- Open tub in which an ultrasonic module turns oxidising disinfectant into mist. 500 a year.
- Datum: z = 0 on four M6 posts at x = -105 and 150, y = ±117. A flat seat closes the tub at z = 7, over a 6 mm foam gasket to be squeezed to 4.
- Module, 100 x 140 mm: screws at (11, ±78), underside at z = -121.
- Liquid stands at z = -63 to -57. It must overflow at -38, at (-8, -87), into a 10 mm hose, passing 15 mL/s.
- Floor fittings: M16 drain (-100, 10); M8 switches (-95, 66) and (-60, 72). They hang 29 mm down and must clear z = -163.
- Wall fittings at z = -18: M16 inlet, front (-x), y = -64; 20 mm grommet, +y side, x = 51.
- A blower, with its screws, fills x > 115 below z = -61. Its 33.4 x 58.4 mm air duct, also of PP, enters at (141.5, 0) and rises to z = -11.
- The tank presses with 200 N through the seat.

PP resists the disinfectant, and one moulding gives tub, standpipe and bosses without joints that could leak. Walls are 3 mm with 1 degree of draft. The deep well holds the module, and a shelf steps over the blower, with an opening for its duct. The shelf lies 10 mm under the overflow level, so the duct must be welded in all round: a leak there would run into the blower.

The standpipe ends at the overflow level and runs on below the floor as a smooth spigot, 12 mm long and 10.2 to 10.5 mm across, on which a clip must hold the hose. Its narrowest bore is 6.6 mm. With about 100 mm of fall it passes roughly 30 mL/s, twice what is asked, before the hose's own losses.

A 2 mm rib round the mouth locates the gasket. Four 4 mm stops over the posts set its squeeze and carry the seat, so the tank's weight bypasses the foam. Even 200 N on one stop is only 2.5 MPa.

The module sits on two 8 mm bosses. The floor holes are moulded, but the two wall ports are drilled in a jig, which saves two slides in the mould. Both lie above the overflow.

The part in CadQuery (millimetres):

```python
"""Basin. The finished part's z = 0 is the underside of its floor, 132 mm below the brief's datum; x and y are the brief's.
basin_top and the constants in _z are the brief's heights plus 436."""

from math import cos, radians, sin, tan
import cadquery as cq

wall, draft = 3, 1
tube_x = 11
clear = {3: 3.4, 4: 4.5, 5: 5.5, 6: 6.6}  # ISO 273 clearance holes
basin_x0, basin_x1, basin_w, basin_r, basin_z, basin_top = -130, 175, 210, 25, 304, 439
shelf_x, shelf_z, overflow_z, overflow_barb = 110, 385, 398, 12
basin_posts = [(x, y) for x in (-105, 150) for y in (-117, 117)]
gasket_gap = 4
gasket_rib = 1.5
basin_stop_d = 12
port_thread_d = 16
feed_y = -64
feed_z = 418
lead_z = 418
lead_hole_d = 20
drain_at, overflow_at, low_switch_at, high_switch_at = (-100, 10), (-8, -87), (-95, 66), (-60, 72)
barb_d = 10.4
atomiser_ear_y = 78
atomiser_boss_h = 8
blower_x = 125
blower_t = 33
nose_w = 58


def posts(points, d, z0, z1):
    return cq.Workplane("XY", origin=(0, 0, z0)).pushPoints(points).circle(d / 2).extrude(z1 - z0)


def cones(points, d0, d1, z0, z1):
    cone = cq.Solid.makeCone(d0 / 2, d1 / 2, z1 - z0)
    return cq.Workplane("XY", origin=(0, 0, z0)).pushPoints(points).eachpoint(cone, True)


def rounded(l, w, r):
    return cq.Sketch().rect(l, w).vertices().fillet(r).reset()


def slab(l, w, r, z, t, at):
    return cq.Workplane("XY", origin=(*at, z)).placeSketch(rounded(l, w, r)).extrude(t)


atomiser_screws = [(tube_x, -atomiser_ear_y), (tube_x, atomiser_ear_y)]
basin_h, shelf_h = basin_top - basin_z, shelf_z - basin_z
basin_l, basin_middle = basin_x1 - basin_x0, ((basin_x0 + basin_x1) / 2, 0)
basin_flange = basin_l + 20, basin_w + 46, 14
gasket_inside = [size + 2 * (gasket_rib - wall) for size in (basin_l, basin_w)] + [basin_r + gasket_rib - wall]
duct_x = blower_x + blower_t / 2
atomiser_gland = (40, 58)
slope = radians(draft)
feed_port = cq.Plane(
    origin=(basin_x0 + (basin_top - feed_z) * tan(slope), feed_y, feed_z - basin_z),
    xDir=(0, 1, 0),
    normal=(cos(slope), 0, sin(slope)),
)
lead_port = cq.Plane(
    origin=(tube_x + atomiser_gland[0], basin_w / 2 - (basin_top - lead_z) * tan(slope), lead_z - basin_z),
    xDir=(1, 0, 0),
    normal=(0, -cos(slope), sin(slope)),
)
basin_ports = [(feed_port, port_thread_d + 0.5), (lead_port, lead_hole_d)]


def basin_body(inset):
    """The stepped tub, less inset: a deep well for the module, and a shelf over the blower."""
    lean, step = (basin_h - inset) * tan(radians(draft)), shelf_h * tan(radians(draft))
    l, w, r = basin_l - 2 * inset, basin_w - 2 * inset, basin_r - inset
    tub = (
        cq.Workplane("XY", origin=(*basin_middle, inset))
        .placeSketch(
            rounded(l - 2 * lean, w - 2 * lean, r - lean),
            rounded(l, w, r).moved(cq.Location(cq.Vector(0, 0, basin_h - inset))),
        )
        .loft(ruled=True)
        .edges("<Z")
        .fillet(7 - inset)
    )
    recess = (
        cq.Workplane("XZ", origin=(0, basin_w, 0))
        .polyline([
            (shelf_x - inset - step, -1),
            (basin_x1 + 9, -1),
            (basin_x1 + 9, shelf_h + inset),
            (shelf_x - inset, shelf_h + inset),
        ])
        .close()
        .extrude(2 * basin_w)
        .edges("|Y")
        .edges(">Z")
        .edges("<X")
        .fillet(2 + inset)
    )
    return tub.cut(recess)


def basin_moulding():
    pipe_h = overflow_z - basin_z
    return (
        basin_body(0)
        .union(slab(*basin_flange, basin_h - wall, wall, basin_middle))
        .union(slab(*gasket_inside, basin_h, gasket_gap / 2, basin_middle))
        .cut(basin_body(wall))
        .cut(slab(basin_l - 2 * wall, basin_w - 2 * wall, basin_r - wall, basin_h, gasket_gap / 2, basin_middle))
        .union(posts(basin_posts, basin_stop_d, basin_h, basin_h + gasket_gap))
        .cut(posts(basin_posts, clear[6], basin_h - wall, basin_h + gasket_gap))
        .union(cones(atomiser_screws, 8.4, 8, wall, wall + atomiser_boss_h))
        .cut(posts(atomiser_screws, 3, wall - 0.5, wall + atomiser_boss_h))
        .union(cones([overflow_at], 14.4, 12.6, wall, pipe_h))
        .union(cones([overflow_at], barb_d - 0.2, barb_d + 0.1, -overflow_barb, 0))
        .cut(cones([overflow_at], 6.6, 8.6, -overflow_barb, pipe_h))
        .cut(posts([drain_at], 16.2, 0, wall))
        .cut(posts([low_switch_at, high_switch_at], 8.2, 0, wall))
        .cut(slab(blower_t + 0.6, nose_w + 0.6, 2, shelf_h, wall, (duct_x, 0)))
    )


part = basin_moulding()
for plane, d in basin_ports:
    part = part.cut(cq.Workplane(plane).workplane(offset=-1).circle(d / 2).extrude(wall + 2))

result = part
```
